A gripper finger rides on this jaw through 5.08 mm of radial travel, greased once for life, in a hard-anodised channel 17.46 mm wide and 12.7 mm deep; the cover above has an 11.5 mm slot ending 25.9 mm in from the jaw's outer end, and the finger face lies 15.88 mm above the channel floor. A steel T-hook meets the underside 17.0 mm in and leans inward at 35° from upright, pulling with up to 775 N, while the finger can lift with 2,316 N; its round-edged head is 10.5 x 2.42 mm before plating, its neck 2.2 mm wide and 4.3 mm long with 1.25 mm roots. Fingers fit on top (#8-32 threads 4.76 and 17.46 mm in, 3/16 in dowel between) or on the end (#8-32 threads 6.35 mm and 1/8 in dowels 12.7 mm below the top, each pair 11.11 mm apart); 1,500 jaws a year.

Sliding on hard anodising with one greasing calls for a bearing metal, so the jaw is phosphor bronze. It is milled from bar on three sides, then tilted on an angle plate for its slot.

The section is an inverted T, whose shoulders take the finger's lift against the cover. A block 17.40 mm wide and 12.66 mm high stays under the cover with 0.04 mm of lift, and an 11.11 mm rail carries the finger through the slot. The rail is 25.4 mm long, 0.5 mm short of the slot's end.

The T-slot is 10.8 x 2.5 mm, which gives the hook 0.08 mm of play before plating. Its edges are fully round, so the lips have no sharp root. The 4.7 mm throat spans the neck and both its root radii, and the 3.7 mm lips fit within the neck's length. A pocket 2 mm deep in the underside stores grease.

The part in CadQuery (millimetres):

```python
"""Jaw. The origin is the middle of the outer end's lower edge, and x points away from the gripper's axis."""

from math import cos, radians, sin, tan
import cadquery as cq

INCH = 25.4
UNC_8 = (0.164 * INCH, INCH / 32, 3.45)
TAP_ROOM = 1.7  # pitches of drilled hole under a blind thread
REAM_STOCK = 0.2  # on the diameter
REAM_ROOM = 0.6  # of drilled hole under a reamed one
DRILL_POINT = 140
SLIP_FIT = 0.001 * INCH  # a dowel hole over its nominal size; ASME B18.8.2 pins are up to 0.0003 inch over theirs
LEAD_IN = 0.3
HOLE_LEAD = 0.2  # countersinks of the dowel holes and finger threads
JAW_CLOSED_R = 1.41 * INCH
WEDGE_ANGLE = 35  # from upright; greased (friction 0.08), each jaw grips with 380 N and spreads with 407 N at 5.5 bar
JAW_H = 5 / 8 * INCH
CHANNEL_W = 11 / 16 * INCH
CHANNEL_DEPTH = INCH / 2
JAW_PLAY = 0.06  # hard anodising takes 0.025 of it; each jaw is matched to its channel
JAW_W = CHANNEL_W - JAW_PLAY
JAW_LIFT = 0.04  # between the shoulders and the top plate
BLOCK_H = CHANNEL_DEPTH - JAW_LIFT
JAW_L = 30  # the block reaches in under the plate, so that its lips back the whole hook of an open jaw
RAIL_W = 7 / 16 * INCH
RAIL_L = INCH
FINGER_HOLE_DEPTH = 3 / 8 * INCH  # #8-32 UNC threads, and slip fits for 3/16 and 1/8 dowel pins
TOP_DOWEL_D = 3 / 16 * INCH + SLIP_FIT
TOP_DOWEL_X = -7 / 16 * INCH
TOP_THREAD_XS = [TOP_DOWEL_X + side * INCH / 4 for side in (-1, 1)]
END_DOWEL_D = INCH / 8 + SLIP_FIT
END_HOLE_YS = [side * 7 / 32 * INCH for side in (-1, 1)]
END_THREAD_Z = JAW_H - INCH / 4
END_DOWEL_Z = JAW_H - INCH / 2
GREASE_X, GREASE_L, GREASE_W, GREASE_DEPTH = -11.5, 8, 6, 2  # a pocket in the underside, always over the channel's floor
RAMP_R = 18.8  # where the slot's floor leaves the underside of a closed jaw
SLOT_W, SLOT_T = 10.8, 2.5  # both edges are fully round, so that the lips have no sharp root
THROAT_W, LIP_T = 4.7, 3.7


def polar(r, angle, z=0):
    return (r * cos(radians(angle)), r * sin(radians(angle)), z)


def slant(angle=0):
    """The way a hook slides in its slot: up and inward."""
    return polar(-sin(radians(WEDGE_ANGLE)), angle, cos(radians(WEDGE_ANGLE)))


def ramp_plane(x, z, angle=0):
    """A plane across a hook: x runs across the jaw, and y from the slot's floor toward its throat."""
    return cq.Plane(origin=polar(x, angle, z), xDir=polar(1, angle + 90), normal=slant(angle))


def tap_drill_depth(thread, depth):
    return depth + TAP_ROOM * thread[1]


def point_length(d):
    return d / 2 / tan(radians(DRILL_POINT / 2))


def blind_hole(steps, lead=0):
    """The room of a stepped hole under z = 0: (diameter, depth) for each step, then the drill's point."""
    outline, z = [(0, 0)], 0
    for d, depth in steps:
        outline += [(d / 2 + lead, 0), (d / 2, -lead)] if lead and not z else [(d / 2, z)]
        z = -depth
        outline.append((d / 2, z))
    outline.append((0, z - point_length(steps[-1][0])))
    return cq.Workplane("XZ").polyline(outline).close().revolve(360, (0, 0, 0), (0, 1, 0)).val()


def tapped_hole(thread, depth, lead=0):
    return blind_hole([(thread[0], depth), (thread[2], tap_drill_depth(thread, depth))], lead)


def dowel_hole(d, depth):
    return blind_hole([(d, depth), (reamer_drill(d), depth + REAM_ROOM)], HOLE_LEAD)


def reamer_drill(d):
    return round((d - REAM_STOCK) * 20) / 20


def on_jaw_top(xs):
    """Places along the middle of a jaw's top, looking up."""
    return cq.Workplane("XY", origin=(0, 0, JAW_H)).pushPoints([(x, 0) for x in xs])


def on_jaw_end(z):
    """The two places at that height on a jaw's outer end, looking outward."""
    return cq.Workplane("YZ").pushPoints([(y, z) for y in END_HOLE_YS])


block = (
    cq.Workplane("XY")
    .box(JAW_L, JAW_W, BLOCK_H, centered=(False, True, False))
    .translate((-JAW_L, 0, 0))
    .edges("|X")
    .edges("<Z")
    .chamfer(LEAD_IN)
)
rail = (
    cq.Workplane("XY", origin=(0, 0, BLOCK_H))
    .moveTo(0, -RAIL_W / 2)
    .lineTo(RAIL_W / 2 - RAIL_L, -RAIL_W / 2)
    .threePointArc((-RAIL_L, 0), (RAIL_W / 2 - RAIL_L, RAIL_W / 2))
    .lineTo(0, RAIL_W / 2)
    .close()
    .extrude(JAW_H - BLOCK_H)
)
# The slanted T-slot, and the bevel under its lips
slot = (
    cq.Workplane(ramp_plane(RAMP_R - JAW_CLOSED_R, 0))
    .moveTo(0, SLOT_T / 2)
    .slot2D(SLOT_W, SLOT_T)
    .extrude(JAW_L, both=True)
    .moveTo(0, (SLOT_T + LIP_T) / 2)
    .rect(THROAT_W, SLOT_T + LIP_T)
    .extrude(JAW_L, both=True)
    .moveTo(0, SLOT_T + LIP_T + JAW_H / 2)
    .rect(CHANNEL_W, JAW_H)
    .extrude(JAW_L, both=True)
)
grease_pocket = cq.Workplane("XY").moveTo(GREASE_X, 0).slot2D(GREASE_L, GREASE_W).extrude(GREASE_DEPTH)
jaw = block.union(rail).cut(slot).cut(grease_pocket)

# Finger holes in the top and in the end, all countersunk
finger_thread = tapped_hole(UNC_8, FINGER_HOLE_DEPTH, HOLE_LEAD)
top_dowel = dowel_hole(TOP_DOWEL_D, FINGER_HOLE_DEPTH)
end_dowel = dowel_hole(END_DOWEL_D, FINGER_HOLE_DEPTH)
jaw = (
    jaw.cut(on_jaw_top(TOP_THREAD_XS).eachpoint(lambda loc: finger_thread.moved(loc), True))
    .cut(on_jaw_end(END_THREAD_Z).eachpoint(lambda loc: finger_thread.moved(loc), True))
    .cut(on_jaw_top([TOP_DOWEL_X]).eachpoint(lambda loc: top_dowel.moved(loc), True))
    .cut(on_jaw_end(END_DOWEL_Z).eachpoint(lambda loc: end_dowel.moved(loc), True))
)

result = jaw
```
